The hollow spindle of a welding positioner is located by a sealed ball bearing, 85 x 120 x 18 mm, in the front wall of a welded steel housing. Measured from the spindle's axis, the housing's side plates have their inner faces 68 mm to each side, its top lies 78 mm up and its underside 177 mm down; the bearing ends flush with the wall's front face, where a cap with four M5 screws on a 136 mm circle keeps it in, and a second bearing of 110 mm outside diameter sits in line, 129 mm behind it from middle to middle. Level work loads the wall with 1.4 kN across the axis and upright work pushes the bearing backward with 1,080 N, amid grinding dust; 600 a year.

The bearing needs a seat and a shoulder behind it, and these set the thickness: 18 mm of seat and 7 mm of shoulder make a 25 mm plate. It is laser-cut from S235, 136 x 255 mm, to fit between the side plates.

The shoulder stands 5 mm proud of the seat and takes the upright load on its ring: 1,080 N / 1,806 mm² = 0.6 MPa. Its 110 mm opening also lets the boring tool through to the rear seat. Both seats are bored from the front in one setting, after welding and stress relief, because welding would pull finished bores out of line. The laser therefore cuts only a pilot hole.

The cap's M5 threads sit at 45°, toward the corners. Straight to the side, a 136 mm circle would put them on the plate's edge. They are blind, 12 mm deep, and leave 5.5 mm of steel to the seat.

CAD program (build123d, mm):

```python
"""Front wall, lying on its back: the origin is on the spindle's axis at the rear face, y points up and z to the front."""

from build123d import *

SPINDLE_Z = 327
HEAD_Y = 80
HEAD_BOTTOM = 150
HEAD_TOP = 405
FRONT_T = 25
CHEEK_T = 12
FRONT_OD = 120
FRONT_B = 18
BEARING_OD = 110
CAP_PCD = 136
CAP_M = 5
PITCH = {3: 0.5, 4: 0.7, 5: 0.8, 6: 1, 8: 1.25, 10: 1.5}
TAP_DEPTH, DRILL_DEPTH = 12, 15  # blind M5 holes in the housing
LOW = (Align.CENTER, Align.CENTER, Align.MIN)


def polar(radius, angle):
    return Vector(radius, 0).rotate(Axis.Z, angle)


def ring(circle, count, start=0):
    return [polar(circle / 2, start + 360 * k / count) for k in range(count)]


HEAD_H = HEAD_TOP - HEAD_BOTTOM
INNER_Y = HEAD_Y - CHEEK_T
ABOVE = HEAD_TOP - SPINDLE_Z


def turned(*profile):
    with BuildPart() as body:
        with BuildSketch(Plane.XZ):
            Polygon(*profile, align=None)
        revolve(axis=Axis.Z)
    return body.part


def tapped(m, depth=TAP_DEPTH, drilled=DRILL_DEPTH):
    """The room of a blind tapped hole, down from z = 0."""
    core = (m - PITCH[m]) / 2
    return turned((0, 0), (m / 2, 0), (m / 2, -depth), (core, -depth), (core, -drilled), (0, -drilled - 0.6 * core))


with BuildPart() as wall:
    with Locations((0, ABOVE - HEAD_H / 2)):
        Box(2 * INNER_Y, HEAD_H, FRONT_T, align=LOW)
    with Locations((0, 0, FRONT_T)):
        CounterBoreHole(BEARING_OD / 2, FRONT_OD / 2, FRONT_B)
        with Locations(ring(CAP_PCD, 4, 45)):
            add(tapped(CAP_M), mode=Mode.SUBTRACT)

result = wall.part
```
